- Moving part of a small check valve: water lifts it, and a spring returns it when flow stops or reverses.
- Heights are from the seat face. The seat has a 7 mm bore and a land out to 11.5 mm.
- It carries a rubber seat washer, 13 mm outside, 3.2 mm bore and 2 mm thick, which must be replaceable.
- Above is a stem with a 3.6 mm guide bore. Its lower end is 8.5 mm up; it limits the lift to 2.5 mm and can be screwed down to press the poppet shut.
- A spring of 3.2 mm outside diameter works inside that bore, its lower end at 13 mm; about 0.55 N when shut.
- The chamber round it is 22 mm across.
- 8.6 bar, which is 33 N on the seat bore. Warm water. 600 needed yearly.

Opening takes 0.55 / 38.5 N/mm², or 0.14 bar, so friction has to stay low. I turn the poppet from acetal rod: it slides well on the steel stem, and 600 a year of so plain a round piece don't pay for a mould.

A disc 14 mm across and 4 mm thick backs the whole washer. Its top is at 6 mm, so the stem stops it after 2.5 mm of lift. The ring opened at the seat is then π × 7 × 2.5 = 55 mm², more than the seat bore's own 38 mm².

Above the disc a 3.4 mm pin rises 7 mm into the guide bore, with 0.1 mm of play a side. It is 4.5 mm deep in the bore even when shut, and its end carries the spring. Below, a 3.4 mm neck ends in a 4.4 mm barb with a taper. The washer pushes over it and can be pulled off again. The barb hangs in the 7 mm seat bore and leaves 1.3 mm all round for water.

CAD program (OpenSCAD, mm):

```openscad
// Poppet.

$fn = 96;

EDGE = 0.5;
POPPET_D = 14;
POPPET_TIP = -2;
POPPET_TOP = 6;
POPPET_PIN = 3.4;
POPPET_PIN_L = 7;
BARB = 0.5;
SEAT_WASHER_T = 2;

pin = POPPET_PIN / 2;
tip = POPPET_TOP + POPPET_PIN_L;

module poppet() {
    rotate_extrude()
        polygon([
            [0, POPPET_TIP],
            [pin - BARB, POPPET_TIP],
            [pin + BARB, -EDGE],
            [pin + BARB, 0],
            [pin, 0],
            [pin, SEAT_WASHER_T],
            [POPPET_D / 2, SEAT_WASHER_T],
            [POPPET_D / 2, POPPET_TOP],
            [pin, POPPET_TOP],
            [pin, tip],
            [0, tip]
        ]);
}

poppet();
```
